Along each long side of a lift-off tray runs an edge piece that also keeps the tray in place between four table legs. The datum is its glue face against a 14 mm thick core, 538 mm long, with a groove 5 mm wide and 9 mm deep; the end strips' tongues leave 522 mm of that groove free. The legs are 30 mm round, with axes 305 mm either way from the middle and about 4 mm outside the datum. Between them the tray's ends lie 289 mm from the middle. The tray may slip 3 mm in total, and a shove presses 75 N on a leg. Hands grip this edge, and a 0.6 mm facing is later glued on both faces. 1,000 a year, in heated rooms.

What locates the tray is an ear at each end that reaches round the outside of a leg. I make the piece of solid teak with the grain lengthwise, so the grain runs out along the ears and they do not split off.

Each ear projects 11 mm and is 41 mm wide. Its 35 degree flank stops the tray both lengthwise and sideways, about 0.6 mm from the leg. Blends of 20 mm radius suit a router cutter. The piece is 65 mm wide, so that the first blend starts 2 mm outside the glue face and the whole ear is in one piece.

The tongue is 4.8 x 8 mm and 521 mm long at its root, 0.5 mm short of the end strips' tongues at each end. Outline and 3 mm edge rounding are routed after the tray is pressed.

CAD program (FreeCAD, mm):

```python
"""Side lipping. Carries two ears along its grain. Its glue face is y = 0."""

import math

import FreeCAD as App
import Part
from FreeCAD import Vector

LEG_SPAN = 610
LEG_D = 30
TOP_PLAY = 1  # between each recessed end and the legs
TOP_L = LEG_SPAN - LEG_D - 2 * TOP_PLAY
TOP_W = 432
EAR_L = 11
EAR_W = 41  # the flanks meet the round of the legs after about 1 mm of slip, along or across
EAR_SLOPE = 35
EAR_BLEND = 20
CORNER_R = 10
CORE_T = 14  # levelled from 15 mm plywood
VENEER_T = 0.6
TOP_T = CORE_T + 2 * VENEER_T
EDGE_R = 3
SIDE_LIP_W = 65
END_LIP_W = 20
CORE_L = TOP_L - 2 * END_LIP_W
CORE_W = TOP_W - 2 * SIDE_LIP_W
GROOVE_W = 5
GROOVE_DEPTH = 9
TONGUE_T = GROOVE_W - 0.2
TONGUE_W = GROOVE_DEPTH - 1
SIDE_TONGUE_L = CORE_L - 2 * TONGUE_W - 1  # located between the end lippings' tongues
TONGUE_ROOT_R = 10
EAR_X, EAR_Y = TOP_L / 2 + EAR_L, TOP_W / 2 - EAR_W
EAR = [(TOP_L / 2, EAR_Y - EAR_L / math.tan(math.radians(EAR_SLOPE))), (EAR_X, EAR_Y), (EAR_X, TOP_W / 2)]
TOP_SIDE = EAR + [(-x, y) for x, y in reversed(EAR)]
TOP_CORNERS = TOP_SIDE + [(-x, -y) for x, y in TOP_SIDE]


def top_shape():
    """The pressed panel as routed; lippings and veneers are what this leaves of them."""
    points = [Vector(x, y, -TOP_T / 2) for x, y in TOP_CORNERS]
    outline = Part.makePolygon(points + points[:1])
    panel = Part.Face(outline).extrude(Vector(0, 0, TOP_T))

    upright = [e for e in panel.Edges if abs(e.CenterOfMass.z) < 0.01]
    panel = panel.makeFillet(EAR_BLEND, [e for e in upright if abs(e.CenterOfMass.y) < TOP_W / 2 - 0.01])

    upright = [e for e in panel.Edges if abs(e.CenterOfMass.z) < 0.01]
    panel = panel.makeFillet(CORNER_R, [e for e in upright if abs(e.CenterOfMass.y) > TOP_W / 2 - 0.01])

    rims = [e for e in panel.Edges if abs(e.CenterOfMass.z) > TOP_T / 2 - 0.01]
    return panel.makeFillet(EDGE_R, rims)


lipping = (
    top_shape()
    .translated(Vector(0, -CORE_W / 2, 0))
    .common(Part.makeBox(2 * TOP_L, TOP_W, CORE_T, Vector(-TOP_L, 0, -CORE_T / 2)))
)

# the hollow ends stop short of the end lippings' tongues
root_x = SIDE_TONGUE_L / 2
root_angle = math.acos(1 - TONGUE_W / TONGUE_ROOT_R)
tip_x = root_x - TONGUE_ROOT_R * math.sin(root_angle)
mid_x = root_x - TONGUE_ROOT_R * math.sin(root_angle / 2)
mid_y = -TONGUE_ROOT_R * (1 - math.cos(root_angle / 2))
z = -TONGUE_T / 2
root_left, root_right = Vector(-root_x, 0, z), Vector(root_x, 0, z)
tip_left, tip_right = Vector(-tip_x, -TONGUE_W, z), Vector(tip_x, -TONGUE_W, z)
profile = Part.Wire([
    Part.LineSegment(root_left, root_right).toShape(),
    Part.Arc(root_right, Vector(mid_x, mid_y, z), tip_right).toShape(),
    Part.LineSegment(tip_right, tip_left).toShape(),
    Part.Arc(tip_left, Vector(-mid_x, mid_y, z), root_left).toShape(),
])
tongue = Part.Face(profile).extrude(Vector(0, 0, TONGUE_T))

result = lipping.fuse(tongue)
Part.show(result)
```
